Carries water to two mist nozzles inside the U-shaped tank of a robot that hangs on upright glass, turned any way.
- Datum: the tank's axis of symmetry, x across; heights from the tops of the tank's support pegs.
- Tank walls inside, at the rim (height 10.8; they close in downwards with 0.75° of draft): x = ±39.5 and y = 39.5 towards the middle (corner radius 13.5); x = ±54.5 and y = 47 outside. The legs end at y = −38.5.
- Near y = 0 the outer wall slants in to x = ±48.7.
- Wick sticks, 8 across, end at (±45.2, 0), height 3, tilted 25°. They must be touched firmly.
- Pegs, 2 across: two along each leg, 42.85 from the axis, and one at the middle of the bow, at y = 42.85. The lid's pegs come down to 5.4 over them.
- One per robot, 50,000 a year.

However the robot turns, the water gathers in some corner of the U, so the strip has to run through all of it. Felt draws water along by itself and is soft enough to press on the wicks.

I cut the strip in one piece, as a flat U from 6 mm sheet on a steel-rule die. A joint between separate strips could dry out. It is 6 mm wide, follows the tank's inner wall with 0.2 to 0.3 mm of room, and ends 1.4 mm short of the end of each leg. With a leg lowest, the felt stands about 8.5 mm above the outer wall. The wick dips in deeper, but the last 3.5 mm of water stays there until the robot turns. With a corner of the bow lowest, felt and wick both miss the last 12 mm or so in that corner.

Its outer edge lies at 45.85 from the axis. The middle of each wick's end therefore sinks in by about 0.6 mm, and the felt pushes the wick forward. The strip stays clear of the slanted walls.

The pegs leave 5.4 mm for 6 mm of felt. That pinch holds it in place without glue, which could clog it.

CAD program (build123d, mm):

```python
"""Felt strip. It reaches all but the last of the water however the robot is turned on the glass, and feeds both wicks."""

from build123d import *

DRAFT = 1
TANK_IN = 38
TANK_Y0 = -40
TANK_WALL = 1.5
FELT = 6


def prism(sketch, z0, z1, draft=DRAFT, mode=Mode.ADD):
    """The sketch, drawn from z0 to z1 and narrowing by the draft on its way."""
    way = Vector(0, 0, abs(z1 - z0))
    solids = [Solid.extrude_taper(f, way, draft) if draft else Solid.extrude(f, way) for f in sketch.faces()]
    add([(s.mirror(Plane.XY) if z1 < z0 else s).moved(Pos(0, 0, z0)) for s in solids], mode=mode)


def u_shape(outer, inner, y0, y1, r_outer, r_inner, r_end):
    with BuildSketch() as s:
        Polygon((-outer, y0), (-inner, y0), (-inner, y1[0]), (inner, y1[0]), (inner, y0), (outer, y0), (outer, y1[1]), (-outer, y1[1]), align=None)
        for y, r in ((y1[1], r_outer), (y1[0], r_inner), (y0, r_end)):
            fillet(s.vertices().filter_by(lambda v: abs(v.Y - y) < 0.01), r)
    return s.sketch


FELT_IN = TANK_IN + TANK_WALL + 0.35

with BuildPart() as p:
    r = 12 + FELT_IN - TANK_IN
    prism(u_shape(FELT_IN + FELT, FELT_IN, TANK_Y0 + 3, (FELT_IN, FELT_IN + FELT), r + FELT, r, 2), 0, FELT, 0)

result = p.part
```
